- Keeps a ball bearing in place along a robot's shoulder axis.
- Sits in a 37 mm bore between a fixed flat face and the bearing's outer ring; the space is 10.0 mm long when the bearing is in its middle position.
- Four M4 countersunk screws lie in the fixed face, on a 35 mm circle and so under the spacer; their countersinks are 9 mm wide and their heads flush.
- The bearing may move 0.1 mm towards the fixed face, but must never be squeezed.
- Outer ring: 37 mm outside, about 31.6 mm inside. Seal and inner ring turn or flex within that and must not be touched.
- A 19.8 mm shaft turns through the middle.
- Axial load: up to 150 N from a knock on the arm.
- Sealed from dirt, indoors; 240 a year.

Length is the size that counts. At 9.9 mm the ring leaves the 0.1 mm of play asked for, so tightening the joint cannot load the bearing, as long as no screw head stands above the fixed face.

The outside is 36.9 mm, which slides into the 37 mm bore by hand. The inside is 33 mm: larger than the outer ring's 31.6 mm, so the spacer presses only on that ring and stays off the seal. The wall is then 1.95 mm, and 150 N spread over 214 mm² is 0.7 MPa. On the fixed face the four countersinks leave about 144 mm² to rest on, which makes 1.0 MPa.

With so little stress, 6061 tube does. It starts at 40 mm outside and 30 mm inside, which saves drilling. The ring is turned, faced to length and tumbled to take off the burrs.

CAD program (OpenSCAD, mm):

```openscad
// Shoulder spacer.

$fn = 96;
eps = 0.01;

B6904 = [20, 37, 9, 25.4];
REGISTER_END = -26;
SHOULDER_BEARINGS = [-16, 9];
END_PLAY = 0.1;

SHOULDER_RING = [B6904[1] - 0.1, 33, SHOULDER_BEARINGS[0] - REGISTER_END - END_PLAY];

module tube(outside, inside, long) {
    difference() {
        cylinder(d = outside, h = long);
        translate([0, 0, -eps])
            cylinder(d = inside, h = long + 2 * eps);
    }
}

tube(SHOULDER_RING[0], SHOULDER_RING[1], SHOULDER_RING[2]);
```
